A slip ring carries cables past a robot's endlessly turning tool, and its outer half must be kept from turning with it. Take the tool flange's face as z = 0, its axis as z, and x toward the slip ring's neck. The neck is a rigid post, 11 mm along x by 14 mm along y, centred at x = 46; it has an M3 thread in its side at x = 44, y = −7, z = 51. The fixed wrist beside it is a Ø64 mm painted barrel that begins at z = 41.6; it is sealed and may not be drilled. Below that height everything but the slip ring's outer half turns. Allow for a 20 N tug on the cables, taken at the thread, indoors; 3,000 are needed yearly.

With no drilling allowed, the stay is bonded to the barrel and screwed to the neck.

Its pad is 3 mm thick and curved to the barrel with 0.05 mm for glue. Between its rounded edges the glue holds about 19 mm of arc by 16 mm of height, some 305 mm². From it a flat arm, 4 mm thick, runs along the neck's side face at y = −7, with a 3.4 mm hole for the screw. The whole part stands from z = 43 to 59, clear of what turns below.

A 20 N tug acts about 10 mm beyond the pad: 200 Nmm on a section of 16 by 4 mm is 200/42.7 = 5 MPa, low for PETG.

I print it standing. Each layer then holds the full outline of pad and arm, so the bending runs along the layers and does not peel them apart. The shape is the same at every height and needs no supports.

CAD program (build123d, mm):

```python
"""Stator stay. Bonded to the last wrist's barrel, it keeps the slip ring's outer half, the stator, from turning."""

import math
from dataclasses import dataclass
from build123d import *

CAST_STOCK = 0.5
SHAFT_CHAMFER = 0.6
CLEARANCE = {2.5: 2.9, 3: 3.4, 4: 4.5, 6: 6.6}
JOINT_GAP = 1
NECK_SEAL_FITTED = 0.8
NECK_GROOVE_W = 1.4
NOSE_STEP = 1
NOSE_L = 3.5
NOSE_LAND = 1
NOSE_GAP = 0.2
RATIO, EFFICIENCY = 101, 0.75
SEAL_W = 3
WIRE_TUBE_WALL = 1.5
PLATE_LIP = 1
END_WINDING = 4
DECK_LIP = 1.5
PRELOAD_H = 1.2
BOARD_LIFT = 16
BOARD_T = 1.6
BUSH_L = 3.5
BRUSH_BOX_W = 14
INLET_X = 46
INLET_T = 11
STAY_T = 4
STAY_LOW = 43
STAY_H = 16
STAY_PAD_T = 3


@dataclass(frozen=True)
class Size:
    """One size of joint module. Heights are measured along the axis from the side port's centre line."""
    name: str
    radius: float  # barrel
    out: float  # down to the housing's output face
    port: float  # out to the end of the side port
    neck: float  # length of a connection, and width of its flat ring
    blend: float  # between barrel and port
    rim: float  # up to the middle of the slanted rim
    slant: float
    top: float  # up to the top of the cap
    crown: float  # between the cap's flank and its top
    neck_screw: float
    neck_screws: int
    frame: int  # strain wave gear
    pitch_r: float
    spline_r: float
    spline_w: float
    roller_w: float
    roller_d: float
    brim_t: float
    screw: float
    gear_screws: int
    gear_screw_l: float
    output_screws: int
    output_screw_l: float
    output_screw_r: float
    stator_r: float
    stator_l: float
    slots: int
    rotor_r: float
    shaft_d: int
    bearing: int
    bearing_r: float
    bearing_w: float
    tube_bearing: int
    tube_bearing_r: float
    post_l: float  # between deck and cap
    preload_strip: float
    friction_strip: float
    friction_turns: int
    motor_nm: float
    peak: float
    speed: float

    rated = property(lambda s: math.floor(s.motor_nm * RATIO * EFFICIENCY))  # what the motor holds without end; the small size's gear bears a mean of about 9 N m
    clutch_r = property(lambda s: s.shaft_r + 2.5)
    star_bore_r = property(lambda s: s.clutch_r + 0.1)
    shim_r = property(lambda s: 1.4 * s.clutch_r)
    ring_r = property(lambda s: s.shaft_r + 7.25)
    magnet_track_r = property(lambda s: {15: 11.24, 20: 13.48}[s.shaft_d])  # one for each shaft diameter
    code_track_r = property(lambda s: s.shaft_r + 10)
    disc_bore_r = property(lambda s: s.shaft_r + 8)
    disc_r = property(lambda s: s.shaft_r + 12)
    port_r = property(lambda s: s.radius - 0.5)
    neck_r = property(lambda s: s.radius - 1.8)
    socket_r = property(lambda s: s.radius - 5)
    socket_depth = property(lambda s: s.neck + 0.5)
    nose_depth = property(lambda s: s.socket_depth + NOSE_L)
    spigot_l = property(lambda s: s.nose_depth - NOSE_GAP)
    nose_r = property(lambda s: s.socket_r - NOSE_STEP)
    throat_r = property(lambda s: s.nose_r - CAST_STOCK)
    groove_r = property(lambda s: s.nose_r - NECK_SEAL_FITTED)
    groove_at = property(lambda s: s.spigot_l - NOSE_LAND - NECK_GROOVE_W / 2)
    collar_r = property(lambda s: s.socket_r + 1.5)
    gear_r = property(lambda s: s.radius - 3)
    seal_r = property(lambda s: s.gear_r - 4)
    seal_seat_r = property(lambda s: s.gear_r + 1)
    gear_screw_r = property(lambda s: s.gear_r - s.screw - 0.2)
    plate_r = property(lambda s: s.stator_r + 2.5)
    shaft_r = property(lambda s: s.shaft_d / 2)
    tip_r = property(lambda s: s.shaft_r - SHAFT_CHAMFER)
    tube_r = property(lambda s: s.shaft_r - 2.5)
    tube_thread_r = property(lambda s: s.tube_r - 0.5)
    passage_r = property(lambda s: s.tube_r - WIRE_TUBE_WALL)
    column_r = property(lambda s: s.radius - 7)
    brake_r = property(lambda s: s.stator_r + 3)
    guard_r = property(lambda s: s.brake_r - 0.7)
    board_r = property(lambda s: s.radius - 3.6)
    board_flat = property(lambda s: s.radius - 12)
    mate = property(lambda s: -s.out - JOINT_GAP)
    gear_face = property(lambda s: -s.out + SEAL_W + s.screw + 1)
    spline_end = property(lambda s: s.gear_face - s.spline_w)
    tube_end = property(lambda s: s.mate - s.spigot_l + BUSH_L + 1)
    web = property(lambda s: s.gear_face + s.roller_w + s.brim_t)
    web_top = property(lambda s: s.gear_face + s.gear_screw_l)
    front_bearing = property(lambda s: s.web + PLATE_LIP)
    stator_low = property(lambda s: s.front_bearing + s.bearing_w + 0.5)
    stator_top = property(lambda s: s.stator_low + s.stator_l)
    magnet_low = property(lambda s: s.stator_low + END_WINDING - 1)
    rear_bearing = property(lambda s: s.stator_top + 0.8)
    deck = property(lambda s: s.rear_bearing + s.bearing_w + PRELOAD_H + DECK_LIP)
    deck_stands_out = property(lambda s: s.deck > s.rim - s.radius * math.tan(math.radians(s.slant)))
    board_top = property(lambda s: s.deck + BOARD_LIFT + BOARD_T)
    post_top = property(lambda s: s.deck + s.post_l)


SMALL = Size("Small", radius=32, out=40.35, port=44, neck=7, blend=4.5, rim=32.5, slant=8, top=52, crown=7, neck_screw=2.5, neck_screws=6,
             frame=11, pitch_r=14, spline_r=20.5, spline_w=5, roller_w=9, roller_d=3, brim_t=2,
             screw=2.5, gear_screws=6, gear_screw_l=16, output_screws=6, output_screw_l=12, output_screw_r=17.5,
             stator_r=19, stator_l=21, slots=12, rotor_r=12, shaft_d=15, bearing=6802, bearing_r=12, bearing_w=5,
             tube_bearing=6700, tube_bearing_r=7.5, post_l=32, preload_strip=0.5, friction_strip=0.4, friction_turns=1, motor_nm=0.12, peak=12, speed=360)


def trace(corners):
    """An outline with its corners broken, as (point, centre of the arc that ends there or None)."""
    steps = []
    for k, corner in enumerate(corners):
        here = Vector(corner[:2])
        if len(corner) == 2:
            steps.append((here, None))
            continue
        back, on = ((Vector(corners[i % len(corners)][:2]) - here).normalized() for i in (k - 1, k + 1))
        size, half = corner[2], math.radians(back.get_angle(on)) / 2
        leg = size if corner[3] == "chamfer" else size / math.tan(half)
        centre = None if corner[3] == "chamfer" else here + (back + on).normalized() * (size / math.sin(half))
        steps += [(here + back * leg, None), (here + on * leg, centre)]
    return steps


def outline(corners, plane=Plane.XZ):
    """The face inside an outline; on the XZ plane it is a half section to revolve."""
    steps, edges = trace(corners), []
    for (start, _), (end, centre) in zip(steps, steps[1:] + steps[:1]):
        if centre is not None:
            middle = centre + ((start + end) / 2 - centre).normalized() * (end - centre).length
            edges.append(Edge.make_three_point_arc(start, middle, end))
        elif (end - start).length > 1e-6:
            edges.append(Edge.make_line(start, end))
    return plane * Face(Wire(edges))


def stay_screw_place():
    return Pos(INLET_X - 2, -BRUSH_BOX_W / 2, STAY_LOW + STAY_H / 2) * Rot(X=90)


side, pad, end = -BRUSH_BOX_W / 2, SMALL.radius + STAY_PAD_T, INLET_X + INLET_T / 2 - 2
with BuildPart() as part:
    with BuildSketch(Plane.XY.offset(STAY_LOW)):
        Circle(pad)
        with Locations((pad, side)):
            Rectangle(pad, 1.5 * BRUSH_BOX_W, mode=Mode.INTERSECT)
        add(outline([(0, side), (end, side), (end, side - STAY_T), (0, side - STAY_T)], Plane.XY))
        Circle(SMALL.radius + 0.05, mode=Mode.SUBTRACT)
    extrude(amount=STAY_H, dir=(0, 0, 1))
    fillet(part.edges().filter_by(Axis.Z).filter_by(lambda edge: abs(edge.center().Y) > 1), 1)
    with Locations(stay_screw_place()):
        Hole(CLEARANCE[3] / 2)

result = part.part
```
